The tread over each leg of the robot's stand is thin sheet, 290 mm wide, held only along its two long edges. Fitters step on it. Design the upright stiffener under it; two sit under each tread, 48 mm either side of the middle, so 3,200 a year.

Position x runs from the stand's centre, z from the underside of the steelwork.
- Tread underside: from z = 140.5 at x = 146 straight down to zero at x = 720.
- Top plate of the stand: ends at x = 145.
- A sole plate lies across the leg from x = 560 to 670, its upper face at z = 9.53.
- The floor is at z = -3.

The whole cover is lowered over the steelwork from above and must come off again for the floor anchors. A foot puts 1,000 N on the tread.

A foot presses on a small patch; an upright web welded along the tread spreads that load over its length. I make it from 1.52 mm stainless 304, laser-cut flat, with its upper edge on the tread's slope and its lower edge at z = 0.

The sole plate is in the way near the outer end, so the web is notched there. The notch starts 2 mm before the sole and passes 0.3 mm above it. The cover can then drop on without rocking on the sole, yet a sagging tread soon lands there. The notch's inner corner has a 2 mm radius.

The web ends at x = 660, where 4.9 mm of height is left above the notch. Further out it would run to a thin sliver. At the inner end it keeps 1 mm from the top plate.

The model, in CadQuery:

```python
"""Leg web, drawn flat: x is the brief's x, y is the brief's z, and the sheet's thickness runs along z."""

import cadquery as cq


class STAND:
    half = 145
    reach = 720
    high = 142
    sheet = 1.52
    rib_reach = 670


class SOLE:
    long = 110
    thick = 9.53


LEG_START = STAND.half + 1
LEG_TOP = STAND.high - STAND.sheet


def leg_height(x):
    return LEG_TOP * (STAND.reach - x) / (STAND.reach - LEG_START)


def leg_web_outline():
    """Notched over the sole."""
    start, high = STAND.rib_reach - SOLE.long - 2, SOLE.thick + 0.3
    tip = STAND.rib_reach - 10
    radius = 2
    return (
        cq.Workplane("XY")
        .moveTo(LEG_START, 0)
        .lineTo(start, 0)
        .lineTo(start, high - radius)
        .tangentArcPoint((start + radius, high), relative=False)
        .lineTo(tip, high)
        .lineTo(tip, leg_height(tip))
        .lineTo(LEG_START, LEG_TOP)
        .close()
    )


web = leg_web_outline().extrude(STAND.sheet)

result = web
```
